- Holds one levelling foot in a corner of a battery's sheet steel base. The foot is turned by spanner during installation.
- Heights are measured up from the base's lower edge, in mm.
- The base's walls are 1.52 thick, 60 high and meet at an inside radius of 8.5. The underside of its top is at 58.48.
- The foot's sleeve has an outside thread M24 x 2 and is 58.48 long. Its axis stands 16 from both walls.
- Fully in, the sleeve is level with the lower edge; from there it must travel 34 downward and stay well guided.
- Load: the tallest tower weighs 3,200 N. On a bad floor two feet may carry all of it, 1,600 N each, and this passes into the base's walls.
- Damp garage floors and sheltered outdoor spots.
- Four in each product, 80,000 a year.

A thread cut in 1.52 mm sheet could not guide a foot, so each corner gets a threaded ring that is welded to both walls. It is turned from heavy tube, which leaves little to bore out, and tapped M24 x 2. S235 welds well, where a leaded free-cutting steel would tend to crack. The boss is powder coated with the base, with its thread masked.

The outside diameter is 32 mm. With the axis 16 mm from the walls, the boss touches both of them, and it clears the 8.5 mm corner radius. That leaves 4 mm of metal outside the thread.

The height follows from the travel. With the foot 34 mm out, 58.48 - 34 = 24.48 mm of sleeve is still inside, so a boss of 24 mm stays engaged over nearly its full height. The thread is hardly loaded: 1,600 N over about half of π x 24 x 23 mm is 2 MPa. Chamfers of 0.5 mm break the edges.

CAD program (build123d, mm):

```python
"""Foot boss. Welded into a corner of the tray, against both walls"""

from math import radians, tan
from build123d import *

BOSS_D, BOSS_H = 32, 24
SLEEVE_D = 24


def turned(*profile, at=(0, 0)):
    """A body of revolution about z, from (radius, z) corners."""
    with BuildPart() as part:
        with BuildSketch(Plane((*at, 0), x_dir=(1, 0, 0), z_dir=(0, -1, 0))):
            with BuildLine():
                Polyline(*profile, close=True)
            make_face()
        revolve(axis=Axis((*at, 0), (0, 0, 1)))
    return part.part


def peg(d, z0, z1, draft=0, at=(0, 0)):
    """A round boss or core that has its full size at z0."""
    return turned((0, z0), (d / 2, z0), (d / 2 - abs(z1 - z0) * tan(radians(draft)), z1), (0, z1), at=at)


def cut(*tools):
    add(tools, mode=Mode.SUBTRACT)


with BuildPart() as part:
    add(peg(BOSS_D, 0, BOSS_H))
    cut(peg(SLEEVE_D, 0, BOSS_H))
    chamfer(part.edges().filter_by(GeomType.CIRCLE), 0.5)

result = part.part
```
